- Seals a radio receiver to the lid of a control box on a demolition robot.
- The receiver is 130 x 80 mm, with its edges rounded to 5 mm, so its flat base is 120 x 70 mm. Datum: the base's middle.
- The lid is 2.3 mm sheet steel with a 14 mm hole in the middle for wires. Two M5 screws come up through it, 50 mm either side of the middle.
- A steel washer round each screw, 12 mm across and 1.6 mm thick, sets the distance between lid and receiver.
- Both the wire hole and the screw holes must stay dry under a hose.
- Hydraulic oil mist, dust and constant shaking.
- 150 a year.

The washers fix the gap at 1.6 mm, however hard the screws are tightened, but only close to the screws. Solid 2 mm NBR would not seal the wire hole: a squeeze of 20 % takes at least 1 MPa on 62 cm², or 6 kN, and the thin lid would bow between the screws instead, so the rubber beside the hole would hardly be pressed. The sheet is therefore soft closed-cell NBR sponge, 3 mm thick. The washers let it be squeezed by 47 %, which takes only about 0.1 MPa, or 0.6 kN, and the lid stays nearly flat. NBR stands the oil.

The outline is 120 x 70 mm, which fills the flat base. It lies 5 mm inside the receiver's sides all round, so the rubber is shielded from jets and sun. The corners are rounded to 5 mm.

Two 12.5 mm holes drop over the washers. At the ends 3.75 mm of rubber remains outside them, so water cannot reach the screws and creep down their threads. A 50 mm hole in the middle gives the wires room and leaves 19 mm of rubber towards each screw.

It is cut straight from sheet by a knife plotter; a cutting die would not pay at this number. The sponge must not go under a laser: most NBR sponge contains PVC, which gives off hydrogen chloride as it burns.

The model, in build123d:

```python
"""Receiver gasket. Seals the lid's hole and both screws under the radio receiver."""

import math
from build123d import *

GASKET_T = 3  # soft closed-cell NBR sponge; the washers let it be squeezed to 1.6
RECEIVER, RECEIVER_SCREWS = (130, 80, 42), 100
CUT = Mode.SUBTRACT


def closed(turns):
    """A face from (start, middle, end) of each corner, joined by straight lines; a sharp corner has no middle."""
    edges = []
    for (start, middle, end), following in zip(turns, turns[1:] + turns[:1]):
        if middle is not None:
            edges.append(Edge.make_three_point_arc(start, middle, end))
        if (following[0] - end).length > 1e-6:
            edges.append(Edge.make_line(end, following[0]))
    face = Face(Wire(edges))
    return face if face.normal_at().Z > 0 else -face


def outline(corners):
    """A face from corners (x, y) or (x, y, radius)."""
    points, turns = [Vector(c[:2]) for c in corners], []
    for k, (corner, p) in enumerate(zip(corners, points)):
        r = corner[2] if len(corner) > 2 else 0
        u, v = (points[k - 1] - p).normalized(), (points[(k + 1) % len(points)] - p).normalized()
        half = math.radians(u.get_angle(v)) / 2
        turns.append((p + u * (r / math.tan(half)), p + (u + v).normalized() * (r / math.sin(half) - r), p + v * (r / math.tan(half))) if r else (p, None, p))
    return closed(turns)


def plate(face, thickness, *holes):
    """A flat piece on z = 0, with holes given as (diameter, centres)."""
    with BuildPart() as piece:
        with BuildSketch():
            add(face)
            for diameter, centres in holes:
                with Locations(*centres):
                    Circle(diameter / 2, mode=CUT)
        extrude(amount=thickness)
    return piece.part


def panel(xs, ys, radius=0):
    return outline([(xs[0], ys[0], radius), (xs[1], ys[0], radius), (xs[1], ys[1], radius), (xs[0], ys[1], radius)])


def both(size):
    return (-size, size)


def mirrored(*centres):
    return [(side * c[0], *c[1:]) for c in centres for side in (-1, 1)]


result = plate(panel(*[both(size / 2 - 5) for size in RECEIVER[:2]], 5), GASKET_T, (12.5, mirrored((RECEIVER_SCREWS / 2, 0))), (50, [(0, 0)]))
```
